A ring that squeezes a slit sleeve onto a servo's shaft, inside a reducer's motor adapter.

- Sleeve: 21.95 mm outside, 12 mm long, with three slits at 120°; motor shaft inside it 19 mm
- Sleeve has a 2.5 mm cross hole at half its length, opposite one slit
- Surrounding bore 42 mm, narrowing to 40 mm over the first 4 mm
- Must hold 10.3 N m at up to 3,000 rpm, reversing
- Tightened with a 3 mm key through a 6.8 mm side hole; its line passes 13 mm from the axis, 5.7 mm from the collar's front face
- When slack, it must neither slide off nor turn on the sleeve
- 1,500 per year

One tangential M4 screw across a 1 mm slit does the squeezing. At 3 N m it pulls 3.75 kN. Hinged on the far wall, that presses the shaft with about 7.8 kN, and 0.12 × 7.8 kN × 19 mm holds 18 N m.

The screw lies 14.5 mm from the axis. On the key's own line, at 13 mm, its hole would break into the 22 mm bore. The key still reaches it, with about 0.1 mm to spare.

The collar is 37 mm across and 12 mm wide, turned from 303 stainless bar, then drilled, tapped and slit. A flat 16 mm from the axis, opposite the slit, balances the screw's pocket. Through it a 2 mm spring pin enters the sleeve's hole by 1 mm and stops short of the motor shaft. It keeps the slack collar on, with its slit over one of the sleeve's.

The model, in OpenSCAD:

```openscad
// Clamp collar.

$fn = 96;

CLEARANCE = [[4, 4.5], [6, 6.6], [8, 9]];
LEAD_IN = 0.5;  // chamfer on a seat
COLLAR_D = 37;
COLLAR_W = 12;
COLLAR_FLAT = 16;
SLEEVE_D = 22;
SLIT_W = 1;
CLAMP_SCREW = 4;
CLAMP_R = 14.5;
CLAMP_SEAT = 4.5;
CLAMP_HEAD_BORE = 7.5;
COLLAR_PIN_D = 2;
eps = 0.01;

// The closed profile of the turned ring, with its chamfers.
module half_section() {
    outside = COLLAR_D / 2;
    inside = SLEEVE_D / 2;
    polygon([
        [outside - LEAD_IN, 0],
        [outside, LEAD_IN],
        [outside, COLLAR_W - LEAD_IN],
        [outside - LEAD_IN, COLLAR_W],
        [inside + LEAD_IN, COLLAR_W],
        [inside, COLLAR_W - LEAD_IN],
        [inside, LEAD_IN],
        [inside + LEAD_IN, 0]
    ]);
}

module collar() {
    difference() {
        rotate_extrude($fn = 192) half_section();

        translate([0, 0, -eps]) linear_extrude(COLLAR_W + 2 * eps) {
            translate([-SLIT_W / 2, -COLLAR_D]) square([SLIT_W, COLLAR_D]);
            // the flat balances the screw's pocket
            translate([-COLLAR_D / 2, COLLAR_FLAT]) square(COLLAR_D);
        }

        for (bore = [
            [CLAMP_HEAD_BORE, CLAMP_SEAT],
            [lookup(CLAMP_SCREW, CLEARANCE), 0],
            [CLAMP_SCREW, -COLLAR_D / 2]
        ])
            translate([bore[1], -CLAMP_R, COLLAR_W / 2])
                rotate([0, 90, 0])
                    cylinder(d = bore[0], h = COLLAR_D);

        translate([0, 0, COLLAR_W / 2])
            rotate([-90, 0, 0])
                cylinder(d = COLLAR_PIN_D, h = COLLAR_FLAT + eps);
    }
}

collar();
```
